- Closes a robot vacuum's roller gearcase and supports the free ends of its shafts.
- Positions from the roller axis (x rearward, y up); z from the case's mounting face. The case's mouth is at z 13.2.
- Inside radii of the mouth: 14.0 round (−4.0, 26.9), 12.4 round (−18, 35).
- Two fixed gear pins, 2 across, end at z 15, at (−4.0, 26.9) and (−13.6, 14.6). The gears' hubs end at z 12.6.
- On the roller axis, the output gear's 5 mm stub runs in a ball bearing 5 × 8 × 2.5. Its inboard face is at z 12.8.
- Screws: 2.2, at (−26.1, 21.5) and (10, 13).
- Side loads: about 12 N on the idler's pin, 6 N on the bearing, from the teeth.
- Space ends at z 17.2. Hair and fine dust surround the case.
- Quantity: 200,000 a year.

With only 4 mm between the case's mouth and the end of the space, the lid is a thin plate with local bosses: 1.8 thick, rising to 16.6 at the bearing.

The bearing is pressed into a bore of 7.97. Behind it a relief of 7 across and 0.3 deep leaves a shoulder for the outer ring only, so the turning inner ring touches nothing. A closed 1 mm roof keeps hair out.

Each gear pin enters a blind hole of 2.05. At 12 N the pressure over the pin's 1.7 in the full bore is 12 / (2 × 1.7) = 3.5 MPa. Thrust faces at z 12.8 leave the hubs 0.2 of play.

Two arcs of rim, 3 deep, fit the mouth with 0.05 play and engage before the pins meet their holes. Both lie at the motor's end, as the gears leave no room for such arcs round the idler and the bearing: they keep the bearing's end from swinging rearward, but not from swinging forward or slipping down by about 1. Already 1° of swing moves the bearing by 0.7, and only the small chamfer of its bore leads it on to the stub; the lead-in of 0.5 is at the pins' holes. So the assembler must guide that end on to the stub and the pins. The pins' two holes then set the lid's place.

It is moulded in PC-ABS, whose low shrinkage holds the pitch between bearing and pins. The gate is on the plate's edge.

CAD program (CadQuery, mm):

```python
"""Roller gearcase lid."""

import math
import cadquery as cq

DRAFT = 0.75
THIN = 1.8
PLAY = 0.2
SMALL_CLEAR = 2.4
TIGHT = 0.06
CASE_D = 13.2
GEAR_PIN = 2
PIN_L = 14
PIN_Z = 1
LEAD_IN = 0.5
RIM_DEPTH = 3
HUB_TOP = CASE_D - 0.6
STUB_BEARING = (5, 8, 2.5)
ROLLER_GEARS, IDLER_TEETH, ROLLER_MOTOR = [(0.6, 12, 42), (0.8, 15, 26)], 24, (-18, 35)
ROLLER_CASE_SCREWS = [(-26.1, 21.5), (10, 13)]


def polar(at, r, angle):
    return at[0] + r * math.cos(math.radians(angle)), at[1] + r * math.sin(math.radians(angle))


def heading(a, b):
    return math.degrees(math.atan2(b[1] - a[1], b[0] - a[0]))


def between(a, ra, b, rb):
    """The point at ra from a and rb from b, to the left of the line from a to b."""
    d = math.dist(a, b)
    return polar(a, ra, heading(a, b) + math.degrees(math.acos((ra * ra + d * d - rb * rb) / (2 * ra * d))))


def centres(module, pinion, wheel):
    return module * (pinion + wheel) / 2


ORIGIN = (0, 0)
ROLLER_GEAR = polar(ROLLER_MOTOR, centres(*ROLLER_GEARS[0]), -30)
ROLLER_IDLER = between(ORIGIN, centres(ROLLER_GEARS[1][0], IDLER_TEETH, ROLLER_GEARS[1][2]), ROLLER_GEAR, centres(*ROLLER_GEARS[1][:2], IDLER_TEETH))


def discs(d, places, z0, z1, lean=0):
    """Discs from z0 up to z1, narrowing on the way if they lean."""
    return cq.Workplane("XY", origin=(0, 0, z0)).pushPoints(places).circle(d / 2).extrude(z1 - z0, taper=lean)


def hull_arcs(circles):
    """Of a band drawn anticlockwise round circles (centre, radius): each circle, and the angles between which the band lies on it."""
    normals = [heading(a, b) - math.degrees(math.acos((ra - rb) / math.dist(a, b))) for (a, ra), (b, rb) in zip(circles, circles[1:] + circles[:1])]
    return [(at, r, start, start + (end - start) % 360) for (at, r), start, end in zip(circles, normals[-1:] + normals, normals)]


def hull(circles, z0, z1):
    arcs = hull_arcs(circles)
    at, r, start, _ = arcs[0]
    band = cq.Workplane("XY", origin=(0, 0, z0)).moveTo(*polar(at, r, start))
    for k, (at, r, start, end) in enumerate(arcs):
        if k:
            band = band.lineTo(*polar(at, r, start))
        band = band.threePointArc(polar(at, r, (start + end) / 2), polar(at, r, end))
    return band.close().extrude(z1 - z0)


def spin(*points, at=ORIGIN, start=0, arc=360):
    """Revolves an outline of (radius, z) about the upright through at."""
    plane = cq.Plane(origin=(*at, 0), xDir=(*polar(ORIGIN, 1, start), 0), normal=(*polar(ORIGIN, 1, start - 90), 0))
    return cq.Workplane(plane).polyline(points).close().revolve(arc, (0, 0, 0), (0, 1, 0))


def pin_holes(d, places, mouth, end, lead=LEAD_IN):
    """Blind holes that have their size over their last 2.8 mm at most, after a lead-in."""
    taper = max(lead, end - mouth - 2.8)
    lead_ins = discs(d + 2 * lead, places, mouth, mouth + taper, math.degrees(math.atan(lead / taper)))
    return discs(d, places, mouth, end).union(lead_ins)


def lid_rims(circles, chosen, wall, z):
    """Arcs under a lid, with a lead-in, that locate it in its case; chosen: the circles of the outline at which no gear is in their way."""
    rims = cq.Workplane("XY")
    for at, r, start, end in (hull_arcs(circles)[k] for k in chosen):
        out, tip = r - wall - PLAY / 4, z - RIM_DEPTH
        rims = rims.add(spin((out, z), (out - 0.04, tip + 1.2), (out - LEAD_IN, tip), (out - 1.4, tip), (out - 1.5, z), at=at, start=start + 5, arc=end - start - 10))
    return rims


def gearcase_lid(circles, pins, screws, rims):
    lid = hull(circles, CASE_D, CASE_D + THIN)
    for rim in lid_rims(circles, rims, 1.6, CASE_D).vals():
        lid = lid.union(cq.Workplane(obj=rim))
    return (
        lid
        .union(discs(5, pins, HUB_TOP + PLAY, CASE_D))
        .union(discs(5, pins, CASE_D + THIN, PIN_Z + PIN_L + 1.2, DRAFT))
        .cut(pin_holes(GEAR_PIN + 0.05, pins, HUB_TOP + PLAY, PIN_Z + PIN_L + 0.1))
        .cut(discs(SMALL_CLEAR, screws, CASE_D, CASE_D + THIN))
    )


ROLLER_OUTLINE = [(ORIGIN, 13.6), (ROLLER_GEAR, 15.6), (ROLLER_MOTOR, 14), (ROLLER_IDLER, 13)]

(_, outside, width), mouth = STUB_BEARING, HUB_TOP + PLAY
result = (
    gearcase_lid(ROLLER_OUTLINE, [ROLLER_GEAR, ROLLER_IDLER], ROLLER_CASE_SCREWS, (1, 2))
    .union(discs(outside + 3.6, [ORIGIN], mouth, CASE_D))
    .union(discs(outside + 3.6, [ORIGIN], CASE_D + THIN, mouth + width + 1.3, DRAFT))
    .cut(pin_holes(outside - TIGHT / 2, [ORIGIN], mouth, mouth + width, 0.3))
    .cut(discs(outside - 1, [ORIGIN], mouth, mouth + width + 0.3))
)
```
